When power fails, a pin drops beside the motor shaft and must catch a wheel on it. The wheel then slips on the shaft until the motor has stopped. Please design the wheel.

The shaft is 30 mm across. Friction linings, 30.5 to 42 mm in diameter and 0.6 g each, are glued to both faces. The pin's axis is 30.5 mm from the shaft's. Its 10 mm head drops into the wheel's plane and is 2.2 mm high. While lifted, only its 5 mm stem stands in that plane, and the wheel must pass it freely.

The wheel may be running at 3,030 rpm when caught, and then slips at up to 1.8 N m. From rest, the shaft may turn no more than 100° before the wheel is caught. The brake must survive emergency stops without the pin or wheel breaking. Quantity: 12,000 a year.

The linings let the rotor run on, so the pin has to stop only the mass of the wheel and its linings. That makes lightness the main aim. At 1.2 mm thick it weighs about 9.3 g, or 10.5 g with both linings, and at full speed carries ½ × 0.0105 × (0.020 × 317)² = 0.21 J. Twice the thickness would nearly double the blow.

Four arms give the pin a stop every 90°, inside the 100° allowed. They reach to radius 27.5, which clears the lifted stem by 0.5 mm and overlaps the dropped head by 2 mm. Each arm tapers from 10 mm at its root to 4 mm at its tip, since bending grows toward the root, and the root corners are rounded at 2 mm.

Between the arms the rim stands about 1 mm outside the linings, so they are glued over their full width. The 30.2 mm bore turns freely on the shaft.

A flat outline at this volume suits blanking. C45 can be hardened afterwards, which the arms need where they strike the pin.

The model, in CadQuery:

```python
"""Large brake star."""

import math
import cadquery as cq

shaft_r = 15
washer_r, pin_r = 21, 30.5
STAR_T, STAR_ARMS, STAR_ROOM = 1.2, 4, 0.5  # thin, for it strikes the pin with its own inertia
STAR_RIM, STAR_ARM_ROOT, STAR_ARM_TIP = 1, 10, 4  # beyond the linings; widths of an arm
stem_r = 2.5


def on_circle(r, degrees):
    return (r * math.cos(math.radians(degrees)), r * math.sin(math.radians(degrees)))


def star_outline():
    """Corners (x, y, radius) of the star wheel."""
    rim, tip = washer_r + STAR_RIM, pin_r - stem_r - STAR_ROOM
    arm = [(rim, -STAR_ARM_ROOT / 2, 2), (tip, -STAR_ARM_TIP / 2, 1.5), (tip, STAR_ARM_TIP / 2, 1.5), (rim, STAR_ARM_ROOT / 2, 2),
           *[(*on_circle(rim + 0.5, share * 360 / STAR_ARMS), 10) for share in (0.38, 0.62)]]
    turns = [on_circle(1, k * 360 / STAR_ARMS) for k in range(STAR_ARMS)]
    return [(x * c - y * s, x * s + y * c, radius) for c, s in turns for x, y, radius in arm]


outline = star_outline()

star = cq.Workplane("XY").polyline([(x, y) for x, y, _ in outline]).close().extrude(STAR_T)
for x, y, radius in outline:
    star = star.edges(cq.selectors.NearestToPointSelector((x, y, STAR_T / 2))).fillet(radius)
star = star.cut(cq.Workplane("XY").circle(shaft_r + 0.1).extrude(STAR_T))

result = star
```
